- Underside of a vacuum cleaner's lid: locks it to the bin, holds two seals and keeps the filters down.
- Datum: bin axis; z 0 is the lid's lower edge, x to the rear.
- Lid: ABS wall 2.5 thick, leaning inward 1.5 degrees as it rises; at z 0, outside radius 78 in front, then straight through (67, ±60) and (80.5, ±32) to a flat at x 80.5 behind. Permanent, airtight joint.
- Bin: rim z -4.1, radius 75.5; lugs at 83, 180 and 277 degrees, 15 degrees wide, tip radius 77, underside about z -6.5. At the low-angle end of each, 7.2 to 9.2 degrees from its middle, a stop reaches down to z -8.5. Turns 20 degrees.
- Seals: feet 2.7 wide, 2.2 deep, at mean radii 70.8 and 43; each has six 2 mm studs.
- Filter frame (radius 44 to 49), tray rim (49.6 to 51.8) and separator flange (to 73.2) all top out at z -4.1 and must not lift.
- Air rises through the middle.
- 132 N when carried; 21 kPa suction.
- 100,000 a year. Sizes in mm.

The joint to the lid must be airtight and last, so I mould the plate in ABS too and weld it. A 3 mm high spigot fits inside the lid's wall, and a 2.5 mm flange closes its edge.

A skirt of 77.3 mm inside radius surrounds the bin's lugs. Three ledges, each 14 degrees long and about 2 mm thick, hook under them. In shear, 132 N over 3 × 18.9 × 2.05 mm is 1.1 MPa if they share it evenly. The pull is off centre, though, and one ledge may take it all: 3.4 MPa in shear and, with the load 1.02 mm from the skirt, 132 × 1.02 × 6 / (18.9 × 2.05²) = 10.2 MPa in bending. ABS yields at about 40 MPa, so that holds too. Above each ledge the flange has a window, through which a blade of the tool forms the ledge's upper face. No slide is needed, and the windows lie outside the outer seal. Two faces that the tool's upper half forms open upward by 0.5 degrees: the spigot's inner face behind, and the skirt's inner face above the ledges. If the first leaned inward with the lid's wall, it would catch on the tool by 0.08 mm; if the second widened downward like the rest of the skirt, by 0.07 mm.

Ring walls form grooves 2.4 mm wide, which squeeze the seals' feet. One of these walls and a separate ring rib run down to z -3.9, so filter, tray and separator can lift only 0.2 mm. The middle is open, about 80 mm across.

The part in CadQuery (millimetres):

```python
"""Lid plate. Its spigot is welded all round inside the lid's wall, inboard of the mould windows: a shear joint, drawn as welded."""

import cadquery as cq
from math import cos, radians, sin, tan

WALL = 2.5
DRAFT = 0.7
GASKET_T, SQUEEZE = 2.4, 0.8  # these only set the rim's height; the lid's own seals are held by studs
RIM = -WALL - GASKET_T + SQUEEZE
RIM_R = 75.5
LUGS = (83, 180, 277)
LUG_ARC = 14
FILTER_R = 48
PLATE_TOP = 3
PLATE_UNDER = 0.8
GROOVE_Z = -1.4
SEAL_LIPS = {"lid": 74.6, "filter": 46.8}
STUDS = 6
STUD_D = 2
STUD_IN = 3.8
LID_R = 78
LID_BACK = 80.5


def inset(points, t):
    """The inner corners of a clockwise polyline, each side moved inward by t."""
    v = [cq.Vector(*p) for p in points]
    moved = []
    for before, at, after in zip(v, v[1:], v[2:]):
        a, b = (at - before).normalized(), (after - at).normalized()
        q = at + cq.Vector(0, 0, -1).cross(a + b) * (t / (1 + a.dot(b)))
        moved.append((q.x, q.y))
    return moved


def oblong(x0, x1, y0, y1):
    return [(x0, y0), (x1, y0), (x1, y1), (x0, y1)]


def turned(points, arc=360, at=0):
    """A profile (r, z) revolved about z; a sector is centred on the angle at, from x."""
    solid = cq.Workplane("XZ").polyline(points).close().revolve(arc, (0, 0, 0), (0, 1, 0))
    return solid.rotate((0, 0, 0), (0, 0, 1), at - arc / 2) if arc < 360 else solid


def lid_plan(t, z=0):
    a = radians(72)
    corners = inset([(LID_R * cos(a), LID_R * sin(a)), (67, 60), (LID_BACK, 32), (LID_BACK, -32), (67, -60), (LID_R * cos(a), -LID_R * sin(a))], t)
    x, y = (LID_R - t) * cos(a), (LID_R - t) * sin(a)
    return (
        cq.Workplane("XY", origin=(0, 0, z))
        .polyline([(x, y), *corners, (x, -y)])
        .threePointArc((t - LID_R, 0), (x, y))
        .close()
    )


def lid_wall(t, z0, z1, lean=1.5):
    wires = [lid_plan(t + z * tan(radians(lean)), z).val() for z in (z0, z1)]
    return cq.Workplane(obj=cq.Solid.makeLoft(wires, True))


skirt, low, outer, inner = RIM_R + 1.8, RIM - 4.5, SEAL_LIPS["lid"], SEAL_LIPS["filter"]

p = lid_plan(0).extrude(-WALL).union(lid_wall(WALL + 0.02, 0, PLATE_TOP))
p = p.union(turned([(0, 0), (skirt + 1.9, 0), (skirt + 1.8, low), (skirt + 0.1, low), (skirt, -WALL), (0, -WALL)]))
# The spigot's inner face behind opens upward, to free the tool's upper half
p = p.cut(turned(oblong(outer - 0.9, 95, 0, PLATE_TOP), 116).intersect(lid_wall(WALL + 1.8, 0, PLATE_TOP, -0.5)))
p = p.cut(turned([(0, -WALL), (outer, -WALL), (outer - 0.5, GROOVE_Z), (outer - 2.6, GROOVE_Z), (outer - 2.6, PLATE_UNDER), (0, PLATE_UNDER)]))

# Walls of the seals' grooves, and a separate rib (the second); the first two are long and keep separator, tray and filter down
for r0, r1, z in (
    (outer - 6.4, outer - 5, RIM + 0.2),
    (FILTER_R + 0.4, FILTER_R + 2.4, RIM + 0.2),
    (inner - 2.6, inner - 1.2, GROOVE_Z),
    (inner - 7, inner - 5, GROOVE_Z),
):
    p = p.union(turned([(r0, PLATE_UNDER), (r1, PLATE_UNDER), (r1 - 0.05, z), (r0 + 0.05, z)]))

p = p.cut(
    cq.Workplane("XY", origin=(0, 0, GROOVE_Z))
    .circle(inner - 6.5)
    .extrude(PLATE_TOP - GROOVE_Z, taper=DRAFT)
)

for r in (outer, inner):  # holes for the seals' studs
    p = p.cut(
        cq.Workplane("XY", origin=(0, 0, PLATE_UNDER))
        .polarArray(r - STUD_IN, 0, 360, STUDS)
        .circle(STUD_D / 2)
        .extrude(PLATE_TOP - PLATE_UNDER)
    )

for a in LUGS:  # bayonet ledges under their mould windows
    p = p.union(turned(oblong(RIM_R + 0.2, skirt + 1, low, RIM - 2.45), LUG_ARC, a))
    # The window's blade reaches down to the ledge; the skirt's face opens upward along it
    p = p.cut(turned([(RIM_R + 0.1, RIM - 2.45), (skirt + 0.07, RIM - 2.45), (skirt + 0.13, 0), (RIM_R + 0.1, 0)], LUG_ARC + 2, a))

result = p
```
